Second double gear in the reduction of a micro servo, loose on a fixed Ø0.8 steel pin. All heights are z, in mm, from the frame face.

- Input: an acetal pinion 4.5 away, 12 teeth, module 0.18, 20°, shift +0.4, tip Ø2.67, z −1.3 to −0.25. Ratio 3.17:1.
- The wheel above that pinion has tip Ø4.12 and starts at z −0.25.
- Output: a wheel on the same side, also 4.5 away, 38 teeth, module 0.18, shift −0.4, tip Ø7.06, z 0.7 to 1.8.
- Support: a Ø1.8 pad at z −1.35. The deck round it lies at z −1.75 out to Ø5.2, to clear a gate's stub, and at z −1.5 beyond, in a well of Ø7.3.
- Above: another gear on this pin, from z 2.05.
- Load: 2.5 mN m at stall, 2,900 rpm, both directions; the output wheel takes 2.1 N.
- Quantity: 50,000 a year.

Input and output lie at different heights on one side, so this gear is a low wheel with a long pinion. The wheel has 38 teeth and is 7.06 mm across, 0.12 mm clear of the well. It is 0.8 mm thick and ends 0.25 mm under the neighbouring wheel.

The pinion has 12 teeth and runs up to z 2.0, but meshes only from z 0.7. Below that, a 2.8 mm collar fills the gaps between its teeth up to z 0.4 and backs them where they carry nothing. It stays 0.3 mm under the driven wheel.

At stall 2.1 N on 1.1 mm of face gives about 34 MPa at the roots, with a form factor of 0.31. Unfilled PA6 carries that, and differs from the acetal that drives it. It is injection moulded, with a 0.83 mm bore. The gate's stub sits in a pocket under the wheel, clear of the deck.

CAD program (CadQuery, mm):

```python
"""Gear 2."""

from math import acos, cos, degrees, pi, radians, sin, tan
import cadquery as cq

STAGES = [(0.15, 10, 26, 1.91, 4.12), (0.18, 12, 38, 2.67, 7.06), (0.18, 12, 38, 2.67, 7.06), (0.25, 9, 27, 2.93, 7.04), (0.3, 8, 22, 3.2, 6.94)]
PRESSURE_ANGLE, SHIFT, BACKLASH = 20, 0.4, 0.02  # pinions are shifted out and wheels in; the bores' play adds to the backlash
PINION_ROOT, WHEEL_ROOT, TIP_CLEARANCE = 1.0, 0.9, 0.25  # width of a tooth gap at its foot, and room under the mate's tip, in modules
CENTRES = [module * (pinion + wheel) / 2 for module, pinion, wheel, *_ in STAGES]
PIN_A_D = 0.6
PIN_B_D = 0.8
RUN_PLAY = 0.03
FACE_GAP = 0.05
WHEEL_GAP = 0.25
WHEEL_1 = (-0.25, 0.65)
WHEEL_2 = (-1.3, -0.5)
WHEEL_4 = (2.05, 3.45)
GEAR_2_TOP = WHEEL_4[0] - FACE_GAP
GEAR_2_COLLAR = (2.8, WHEEL_1[1] - WHEEL_GAP)  # diameter and top; backs the pinion's teeth below the mesh
LEAD_IN = 0.1
LEAD_IN_DEPTH = 0.3
GATE_POCKET_D = 0.9
GATE_POCKET_DEPTH = 0.3
GEAR_PIN_D = {1: PIN_A_D, 2: PIN_B_D, 3: PIN_A_D, 4: PIN_B_D}
GATE_R = {1: 1.0, 2: 2.0, 3: 1.8, 4: 2.0, "output": 2.1}


def level(z):
    return cq.Workplane("XY", origin=(0, 0, z))


def polar(radius, angle):
    return radius * cos(radians(angle)), radius * sin(radians(angle))


def gear_outline(z, module, teeth, shift, tip_r, root_r, root_gap):
    """Involute teeth that flare into round roots, one tooth on +x."""
    alpha = radians(PRESSURE_ANGLE)
    base_r = module * teeth / 2 * cos(alpha)
    foot_r, flank_r, step = root_r + module / 4, max(base_r, root_r + module / 2), 360 / teeth
    foot = step / 2 - degrees(root_gap * module / 2 / foot_r)
    radii = [flank_r + (tip_r - flank_r) * (k / 4) ** 1.5 for k in range(5)]

    def half(radius):
        slope = acos(min(base_r / radius, 1))
        return degrees((pi / 2 + 2 * shift * tan(alpha) - BACKLASH / module / 2) / teeth + tan(alpha) - alpha - tan(slope) + slope)

    outline = level(z).moveTo(*polar(foot_r, -foot))
    for k in range(teeth):
        at = k * step
        rise = [polar(r, at - half(r)) for r in radii]
        fall = [polar(r, at + half(r)) for r in reversed(radii)]
        outline = (
            outline.lineTo(*rise[0])
            .threePointArc(rise[1], rise[2])
            .threePointArc(rise[3], rise[4])
            .lineTo(*fall[0])
            .threePointArc(fall[1], fall[2])
            .threePointArc(fall[3], fall[4])
            .lineTo(*polar(foot_r, at + foot))
            .threePointArc(polar(root_r, at + step / 2), polar(foot_r, at + step - foot))
        )
    return outline.close()


def pinion_outline(stage, z):
    module, teeth, _, tip_d, mate_d = STAGES[stage]
    return gear_outline(z, module, teeth, SHIFT, tip_d / 2, CENTRES[stage] - mate_d / 2 - TIP_CLEARANCE * module, PINION_ROOT)


def wheel_outline(stage, z):
    module, _, teeth, mate_d, tip_d = STAGES[stage]
    return gear_outline(z, module, teeth, -SHIFT, tip_d / 2, CENTRES[stage] - mate_d / 2 - TIP_CLEARANCE * module, WHEEL_ROOT)


number = 2
wheel = WHEEL_2
pinion = (WHEEL_2[1], GEAR_2_TOP)
collar = GEAR_2_COLLAR

stage = number - 1
low, high = wheel[0], pinion[1]
bore_r = (GEAR_PIN_D[number] + RUN_PLAY) / 2

gear = wheel_outline(stage, wheel[0]).extrude(wheel[1] - wheel[0])
gear = gear.union(pinion_outline(stage + 1, pinion[0]).extrude(pinion[1] - pinion[0]))
gear = gear.union(level(wheel[1]).circle(collar[0] / 2).extrude(collar[1] - wheel[1]))

# bore with its lead-in
bore = (
    cq.Workplane("XZ")
    .polyline([(0, low), (bore_r + LEAD_IN, low), (bore_r, low + LEAD_IN_DEPTH), (bore_r, high), (0, high)])
    .close()
    .revolve(360, (0, 0), (0, 1))
)
gear = gear.cut(bore)

# the gate lies in a pocket of its own
gear = gear.cut(level(low).center(GATE_R[number], 0).circle(GATE_POCKET_D / 2).extrude(GATE_POCKET_DEPTH))

result = gear
```
